Where the front and rear plastic covers of a robot's base meet at each side, a bracket has to hold both flush and take the knocks that they get; their weight rests elsewhere. From the floor point under the robot's centre, the deck plate's underside is at z 254 with M4 threads at (±14, 172), and the covers' flat inner pads lie at y 224, z 163, leaning inward 2.8° as they rise, with M3 screws from outside at x ±8, 32 mm above and below that height. Above z 222 the covers draw in, to y 199 at z 258, and a sprung wheel with its outer face at y 215.5 rises to z 152 behind the pads. 1,200 a year, indoors.

The bracket must reach down between a wheel and a cover, so it is thin: 2 mm DC01 steel, 48 mm wide, laser-cut, bent twice and zinc-plated.

The lower leg lies flat on the pads of both covers and so brings them into one plane. Its inner face stays about 7 mm from the wheel. From z 214 the strip slants inward, clear of the covers' shoulder, and ends in a 28 mm flange under the deck plate with two 4.5 mm holes.

The covers' screws come from outside and nobody can hold a nut behind them. Sheet of 2 mm is too thin for a good M3 thread, so the four holes are 4.2 mm, for clinch nuts.

The part in OpenSCAD (millimetres):

```openscad
// Skirt bracket.

$fn = 96;

BASE_PLAN = [260, -260, 240, 70, 70];
WALL = 3;
SKIRT_WALL = [[8, 89], [14.5, 222]];
SEAM_COVER_Z = 163;
SEAM_COVER_T = 1.5;
SEAM_SCREWS = [for (x = [-8, 8], s = [-32, 32]) [x, s]];
PLATE_Z = 254;
SKIRT_EARS = [[-14, 172], [14, 172]];
CLINCH_HOLE = 4.2;
BEND_STEPS = 16;

WALL_INSET = SKIRT_WALL[0][0];
WALL_Z = SKIRT_WALL[0][1];
SHOULDER_INSET = SKIRT_WALL[1][0];
SHOULDER_Z = SKIRT_WALL[1][1];
SKIRT_LEAN = atan2(SHOULDER_INSET - WALL_INSET, SHOULDER_Z - WALL_Z);
SEAM_Y = BASE_PLAN[2] - WALL_INSET - (SEAM_COVER_Z - WALL_Z) * tan(SKIRT_LEAN);
SEAM_PAD = WALL + SEAM_COVER_T;

// The inner face of the skirt's pad at a height.
function pad_y(z) = SEAM_Y - (z - SEAM_COVER_Z) * tan(SKIRT_LEAN) - SEAM_PAD / cos(SKIRT_LEAN);

SHEET_PATH = [[pad_y(118), 118], [pad_y(214), 214], [188, PLATE_Z], [160, PLATE_Z]];
SHEET_T = 2;
SHEET_R = 2;
HALF_WIDTH = 24;

function polar(r, a) = r * [cos(a), sin(a)];

// The direction of the path's leg k.
function heading(path, k) =
    let (d = path[k + 1] - path[k]) atan2(d[1], d[0]);

// The arc at corner k of a path that turns left, about a centre that lies reach from both legs.
function bend(path, k, reach, radius) =
    let (
        a = heading(path, k - 1),
        b = heading(path, k),
        centre = path[k] + polar(reach / cos((b - a) / 2), (a + b) / 2 + 90)
    )
    [for (i = [0:BEND_STEPS]) centre + polar(radius, a - 90 + (b - a) * i / BEND_STEPS)];

// One face of the sheet, at a distance to the left of the path.
function face(path, t, r, shift) =
    let (last = len(path) - 1)
    concat(
        [path[0] + polar(shift, heading(path, 0) + 90)],
        [for (k = [1:last - 1]) each bend(path, k, r + t, r + t - shift)],
        [path[last] + polar(shift, heading(path, last - 1) + 90)]
    );

// The section of sheet of thickness t that lies to the left of a path, with inside radius r in its bends.
module fold(path, t, r) {
    back = face(path, t, r, t);
    polygon(concat(
        face(path, t, r, 0),
        [for (i = [len(back) - 1:-1:0]) back[i]]
    ));
}

// Pins for holes square to the XY plane, to a depth on both sides of it.
module drill(spots, d, depth) {
    for (p = spots)
        translate([p[0], p[1], 0])
            cylinder(d = d, h = 2 * depth, center = true);
}

difference() {
    rotate([90, 0, 90])
        linear_extrude(height = 2 * HALF_WIDTH, center = true)
            fold(SHEET_PATH, SHEET_T, SHEET_R);

    translate([0, 0, PLATE_Z])
        drill(SKIRT_EARS, 4.5, 3);

    translate([0, SEAM_Y, SEAM_COVER_Z])
        rotate([90 + SKIRT_LEAN, 0, 0])
            drill(SEAM_SCREWS, CLINCH_HOLE, 8);
}
```
